An arm 24 mm wide moves up and down in a 27 mm slot in a moulded cover, and two thin leaves ride on the arm to keep the slot above it shut; this part guides them behind the slot. Each leaf is 36 mm wide, 72 mm high and 1 mm thick, weighs 7 g, and has an ear 2.5 mm wide and 6 mm high at its top, on opposite sides for the two; their middles run 1.7 and 4.3 mm behind the cover's inner face at its centre. When the arm goes lower, the front leaf must stay hanging with its foot 259 mm above the bench and the rear one at 194 mm, and both must rise to 327 mm; the slot ends at 329 mm, the roof's inside is at about 401 mm, the inner face is bowed to a radius of 300 mm, other moving parts begin 14 mm behind it, and from 360 mm up a fixed motor and its shelf begin 9.5 mm behind it. We need 300 a year, without a mould.

The leaves weigh almost nothing, so the guide only has to place them. Two grooves, one close behind the other, with ledges inside and a bowed front would be awkward to mill, and no mould is available. I sinter it from PA12 powder.

The grooves are 37 mm wide, which gives each leaf 0.5 mm of play a side. The rear groove is 1.6 mm deep for a 1 mm leaf. The front one is open toward the cover, whose wall closes it. A 1 mm web parts them, and the back wall is 1.5 mm.

Each groove widens on its ear's side from a certain height up: 325 mm for the front leaf, 260 mm for the rear. The step is the ledge on which the ear lands. The guide is an upside-down U, 51 mm wide, with a 27 mm opening for the arm and a bridge above 384 mm. Its front follows the bow, so it can be glued flat to the cover.

CAD program (CadQuery, mm):

```python
"""Shutter guide.

z = 0 lies 130 mm above the bench. x runs to the rear, and the inner face of the moulded cover, here called the tower, is at x = -35.5 in its middle.
"""

import math
import cadquery as cq

HOUSING_TOP = 130
TOWER_X, TOWER_TOP, TOWER_WALL = 26, 404, 2.5
BOW_X = -38
ARM_SLOT_W = 27
SHUTTER_W = 36
SHUTTER_H = 72
EAR_W = 2.5
EAR_H = 6
SHUTTER_PLAY = 0.5
SHUTTER_X, SHUTTER_LOW, SHUTTER_GROOVE = (-33.8, -31.2), (259, 194), 1.6  # the front and the rear leaf, and how low each hangs by its ear
DRAFT = 0.6  # the moulded covers' walls lean by this angle
SLOPE = math.tan(math.radians(DRAFT))
BOTH = (-1, 1)


def block(x0, x1, y0, y1, z0, z1):
    return (
        cq.Workplane("XY")
        .box(abs(x1 - x0), abs(y1 - y0), abs(z1 - z0))
        .translate(((x0 + x1) / 2, (y0 + y1) / 2, (z0 + z1) / 2))
    )


def tower_front(wall):
    """The bowed middle of the tower's skin, wall less all round, under a top with draft toward the tower's open back."""
    back, deep, high = TOWER_X + wall, TOWER_X - BOW_X + 1, TOWER_TOP - HOUSING_TOP - wall
    x, y = -32 + wall, 62 - 0.9 * wall
    profile = (
        cq.Workplane("XZ")
        .polyline([(back, 0), (back, high), (back - deep - wall, high - deep * SLOPE), (back - deep - wall, 0)])
        .close()
        .extrude(y + 1, both=True)
    )
    return (
        cq.Workplane("XY")
        .moveTo(0, y)
        .lineTo(x, y)
        .threePointArc((BOW_X + wall, 0), (x, -y))
        .lineTo(0, -y)
        .close()
        .extrude(high + 1)
        .intersect(profile)
        .faces(">Z")
        .edges("<X")
        .fillet(0.6)
    )


way, low, top = SHUTTER_W / 2 + SHUTTER_PLAY, min(SHUTTER_LOW) - HOUSING_TOP, TOWER_TOP - HOUSING_TOP
fronts, backs = (BOW_X, SHUTTER_X[1] - SHUTTER_GROOVE / 2), [x + SHUTTER_GROOVE / 2 for x in SHUTTER_X]
rear = backs[1] + 1.5

arm_slot = block(BOW_X - 1, rear + 1, -ARM_SLOT_W / 2, ARM_SLOT_W / 2, low - 10, top - 20).edges("|X").fillet(4)
part = (
    block(BOW_X, rear, -way - 7, way + 7, low, top)
    .edges("|X")
    .fillet(2)
    .cut(arm_slot)
    .intersect(tower_front(TOWER_WALL))
)
for side, front, back, hang in zip(BOTH, fronts, backs, SHUTTER_LOW):
    part = part.cut(block(front, back, -way, way, low, top))
    part = part.cut(block(front, back, 0, side * (way + EAR_W), hang + SHUTTER_H - EAR_H - HOUSING_TOP, top))

result = part
```
